Design the end piece of a rocking front axle, which carries one wheel of a 570 kg hospital vehicle and also limits the rocking to 0.8° each way. From the wheel's axis: the hollow wheel axle has a 108 mm flange 10 mm thick, a 69.8 mm spigot 8 mm long and six M8 × 20 screws on an 88 mm circle; two cross beams, 10 mm thick, meet the inner face from 38 mm below to 50 mm above, with their outer faces 119.6 mm apart; frame walls stand 62 mm ahead and behind. The frame's arch lies 60.5 mm above the axis, over a face that is 248 mm from the rocking pivot. The wheel brings 1.9 kN, 97 mm outboard of that face, and 43 N m of drive torque; 300 are needed a year.

One piece of plate can be flange, beam end and stop together. It is 12 mm S235, laser-cut to 119.6 × 114 mm, so that its edges finish flush with both cross beams, to which it is welded. The two threads level with the axis come out 1.8 mm from the beams, so any fillet weld on the beams' inner faces is left out for 10 mm above and below that level.

The height sets the rocking. The top edge stands 57 mm above the axis, 3.5 mm under the arch, and 248 × sin 0.8° is 3.5 mm: plate meets plate at the limit, with no separate stop.

The wheel's offset gives 1,900 × 0.097 = 184 N m on the flange. Shared over six screws on 88 mm, the worst pulls at most 4 × 184 / (6 × 0.088) = 1.4 kN. The M8 threads run through the full 12 mm, of which the screws fill 10, so no nuts are needed behind.

A 70 mm bore centres the axle's spigot. The blank is tumbled before welding, then powder-coated with the rocker. The bore, the threads and the axle flange's seat are masked: the spigot has only 0.1 mm of room all round, and paint under the flange would let the screws slacken.

The model, in build123d:

```python
"""Rocker end, in the vehicle's place: x runs to the rear, z up from the floor, and y = 0 is the rocking pivot's plane. The wheel's axis lies at x = 622, z = 90, and the plate's outer face at y = -248."""

import math
from build123d import *

AXLE_X = (622, 1172)
WHEEL_Y, WHEEL_R = 345, 90


def rod(d, start, end):
    way = Vector(end) - Vector(start)
    return Solid.make_cylinder(d / 2, way.length, Plane(start, z_dir=way))


def across(sketch, y0=-500, y1=500):
    """A sketch of x and z, drawn out along y."""
    return extrude(Plane.XZ.offset(-y0) * sketch, amount=y1 - y0, dir=(0, 1, 0), mode=Mode.PRIVATE)


def polygon(*points):
    return Face(Wire.make_polygon(points))


def polar(r, angle):
    return r * math.cos(math.radians(angle)), r * math.sin(math.radians(angle))


def rounded(length, width, r, x=0, y=0):
    face = Face.make_rect(length, width, Plane((x, y, 0)))
    return face.fillet_2d(r, face.vertices())


PITCH = {3: 0.5, 4: 0.7, 5: 0.8, 6: 1, 8: 1.25, 10: 1.5, 12: 1.75, 20: 2.5}
UP = (0, 0, 1)
DOWN = (0, 0, -1)
SIDES = (-1, 1)


def seats(points, out):
    """Places of screws: the face that the head bears on, and the way the head points."""
    return [Plane(p, z_dir=out).location for p in points]


def within(frames, places):
    return [frame * place for frame in frames for place in places]


def circle_of(d, count, z, first=0):
    return [(*polar(d / 2, first + 360 * k / count), z) for k in range(count)]


def turned(outside, inside=None):
    inside = inside or [(0, outside[0][1]), (0, outside[-1][1])]
    return Solid.revolve(polygon(*((d / 2, 0, z) for d, z in outside + inside[::-1])), 360, Axis.Z)


def tapped_holes(places, m, grip, depth, blind=True, lead=0):
    """Threads that begin grip under the screws' heads; a blind one is drilled three pitches deeper."""
    core = round(m - PITCH[m] + 0.001, 1)
    foot = [(core, -grip - depth - 3 * PITCH[m]), (core, -grip - depth)] * blind
    return [at * turned([*foot, (m, -grip - depth), (m, lead - grip)]) for at in places]


CORNERS = [Plane((x, s * WHEEL_Y, WHEEL_R), x_dir=DOWN, z_dir=(0, s, 0)).location for s in SIDES for x in AXLE_X]
FRAME_Y = (236, 248)              # side plates
AXLE_FACE = FRAME_Y[1] - WHEEL_Y
AXLE_SCREWS = seats(circle_of(88, 6, AXLE_FACE + 10, 30), UP)
FRAME_X = (552, 1240)
NOSE_WALL = (FRAME_X[0], 560)
CROSS_WALL = (684, 692)
ROCKER_BUSH = (24, 28, 2, 16)
ROCKER_PLAY = 0.2
ROCKER_X = (NOSE_WALL[1] + ROCKER_BUSH[2] + ROCKER_PLAY, CROSS_WALL[0] - ROCKER_BUSH[2] - ROCKER_PLAY)
ROCKER_HALF = 57


def axle_holes(k):
    return [rod(70, (AXLE_X[k], -300, WHEEL_R), (AXLE_X[k], 0, WHEEL_R)), *tapped_holes(within([CORNERS[k]], AXLE_SCREWS), 8, 10, 12, False)]


with BuildPart() as part:
    add(across(rounded(ROCKER_X[1] - ROCKER_X[0], 2 * ROCKER_HALF, 6, AXLE_X[0], WHEEL_R), -FRAME_Y[1], -FRAME_Y[0]))
    add(axle_holes(0), mode=Mode.SUBTRACT)

result = part.part
```
